- Window of a sliding shutter that closes a load port in front of a clean wafer store.
- It covers an opening 240 wide and 350 high, from behind, on the back of a 2 mm stainless sheet.
- Free flat area on that back, from the opening's centre: 235 to each side, 190 up, 280 down.
- A person may lean on the window from the front with 80 N, which pushes the pane away from the sheet.
- The shutter travels 480 mm up and down with every pod.
- ISO class 4 air behind it; the surface must not charge up and draw dust. Wiped with alcohol and water.
- It must not shatter near wafers.
- Each machine has two shutters: 48 panes a year.

Glass is ruled out because it could shatter, and ordinary plastic because it charges up. That leaves dissipative polycarbonate, here in a smoked tint. It is routed from sheet, which needs no mould for 48 a year.

Thickness follows from the hand. Taken as a strip 374 mm wide that spans the 240 mm opening, 5 mm sheet bows 80 x 240³ / (48 x 2300 x 3896) = 2.6 mm. A 3 mm pane would bow about 12 mm and pry at the bond.

The push is away from the shutter, so I don't trust a bond alone. Four M4 screws back it up, 165 mm to each side of the opening's centre, 74 above it and 46 below. If the bond lets go, a hand on the centre puts 80 x 74 / 120 / 2 = 25 N on each lower screw. A hand in a lower corner of the opening is worse: taken as a stiff plate that turns about the upper pair, the pane pulls with 80 x 249 / 120 x 285 / 330 = 143 N on the nearest screw. Under a button head 7.6 mm wide that is 5 N/mm² on the polycarbonate, which yields at about 60. The screws need room beside the opening, so the pane laps 57 mm over the sheet at each side. Above and below, 12 mm is enough for the bond. That makes it 354 x 374 mm, within the flat area.

The model, in FreeCAD:

```python
"""Shutter pane."""

import FreeCAD as App
import Part
from FreeCAD import Vector

CLEARANCE = {3: 3.4, 4: 4.5, 5: 5.5, 6: 6.6, 8: 9, 10: 11, 12: 13.5}


def both(half, middle=0):
    return (middle - half, middle + half)


SHUTTER_PANE_T = 5
SHUTTER_WINDOW = (240, 350)
PANE_LAP = 12
PANE_SPAN = 330
PANE_SCREWS = [Vector(x, y, SHUTTER_PANE_T) for x in both(PANE_SPAN / 2) for y in both(60, 14)]


def pane(width, height, thick):
    sheet = Part.makeBox(width, height, thick, Vector(-width / 2, -height / 2, 0))
    corners = [e for e in sheet.Edges if e.BoundBox.ZLength > thick / 2]
    return sheet.makeFillet(2, corners)


sheet = pane(PANE_SPAN + 2 * PANE_LAP, SHUTTER_WINDOW[1] + 2 * PANE_LAP, SHUTTER_PANE_T)
holes = [
    Part.makeCylinder(CLEARANCE[4] / 2, SHUTTER_PANE_T + 2, place + Vector(0, 0, 1), Vector(0, 0, -1))
    for place in PANE_SCREWS
]

result = sheet.cut(holes)
Part.show(result)
```
